This is the hollow shaft of a robot joint's motor. It turns a strain wave gear at up to 3,600 rpm, with 1 Nm at the peak.

Datum: the rear face of the front bearing; plus is to the rear.

| Neighbour | Bore | Place |
|---|---|---|
| Gear cam, pressed on | 16 | -18.5 to -5; a seal fills its first 3 mm |
| Front bearing | 17 | -5 to 0 |
| Magnet ring, bonded | 19 | 4 to 20 |
| Rear bearing | 17 | 24.5 to 29.5 |
| Brake disc, sliding | 17, flats 15.6 apart | 32 to 37 |
| Encoder ring, bonded | 15 | 40.5 to 46.8 |

A Ø12 tube, turning 120 times more slowly, passes through the middle and must not touch. The gear allows the cam's seat 0.015 mm of run-out in all. We build 800 a year.

The bores step down toward both ends, so every ring can be pushed on from its own side. The shaft is turned from 42CrMo4 in that order, 62.3 mm long, and drilled through at Ø13, which leaves 0.5 mm round the tube.

That makes the walls thin: 1.5 mm under the cam. The stress is still low: 980 × 8 / 3,630 = 2.2 MPa in torsion at 1 Nm. What the steel has to give is hard-wearing flats and seats that stay round under a press fit.

The cam's seat is Ø16.03 and the bearing seats Ø17.01, both presses. They are ground and run within 0.008 mm, about half of what the gear allows; the rest is left for the bearings. The seats for the magnets and the encoder are 0.06 mm under size, for adhesive.

A Ø22 collar, 2 mm wide, stops the magnet ring. The magnet seat's two ends are the shoulders for the bearings. Two milled flats drive the brake's disc, which can slide along them.

CAD program (CadQuery, mm):

```python
"""Rotor shaft 20. z = 0 is the drive's output face; the brief's datum, the front bearing's rear face, is at z = 52, and +z is to the rear."""

import cadquery as cq

BOND = 0.06
CAM_PRESS = 0.03
BALL_PRESS = 0.01
SHAFT_BORE, NOSE_D, JOURNAL_D, MAGNET_SEAT, SHAFT_COLLAR, FLATS, TAIL_D, TAIL_SUNK = 13, 16, 17, 19, 22, 15.6, 15, 4
BALL_W = 5
STATOR_SEAT = 11
END_TURN = 3.5
SHIELD_T = 7
BRAKE_H = 13
TRACK_T = 1.5
TRACK_GAP = 0.8
TRACK_TOP = TRACK_GAP + TRACK_T  # from the brake's back

teeth = 7.5  # width of the circular spline
bearing = 16  # height of the output bearing
cup = 29  # length of the flexspline
stack = 16

ring_back = bearing + cup
ring_front = ring_back - teeth
front_ball = ring_back + 2
stator_z = ring_back + STATOR_SEAT
case_end = stator_z + stack + END_TURN + 1
brake_z = case_end + SHIELD_T
brake_back = brake_z + BRAKE_H

# Cam seat, front journal, collar, magnet seat, rear journal with the brake's flats, encoder seat.
nose, journal = (NOSE_D + CAM_PRESS) / 2, (JOURNAL_D + BALL_PRESS) / 2
seat, collar, tail = (MAGNET_SEAT - BOND) / 2, SHAFT_COLLAR / 2, (TAIL_D - BOND) / 2
start, end, front, neck = ring_front - 1, brake_back + TRACK_TOP, front_ball + BALL_W, brake_back - TAIL_SUNK

nose_end = [
    (nose - 0.3, start), (nose, start + 0.3), (nose, front_ball + 0.3),
    (journal - 0.2, front_ball + 0.3), (journal, front_ball + 0.7), (journal, front),
    (seat, front), (seat, stator_z - 2), (collar, stator_z - 2),
]
tail_end = [
    (collar, stator_z), (seat, stator_z), (seat, case_end - 0.3), (seat - 0.3, case_end),
    (journal, case_end), (journal, neck - 0.3), (journal - 0.3, neck),
    (tail, neck), (tail, end - 0.3), (tail - 0.3, end),
]
bore = [(SHAFT_BORE / 2, end), (SHAFT_BORE / 2, start)]

shaft = (
    cq.Workplane("XZ")
    .polyline(nose_end + tail_end + bore)
    .close()
    .revolve(360, (0, 0, 0), (0, 1, 0))
)

flats = (
    cq.Workplane("XY", origin=(0, 0, brake_z))
    .pushPoints([(FLATS / 2 + 2, 0), (-FLATS / 2 - 2, 0)])
    .box(4, JOURNAL_D, BRAKE_H, centered=(True, True, False))
)

result = shaft.cut(flats)
```
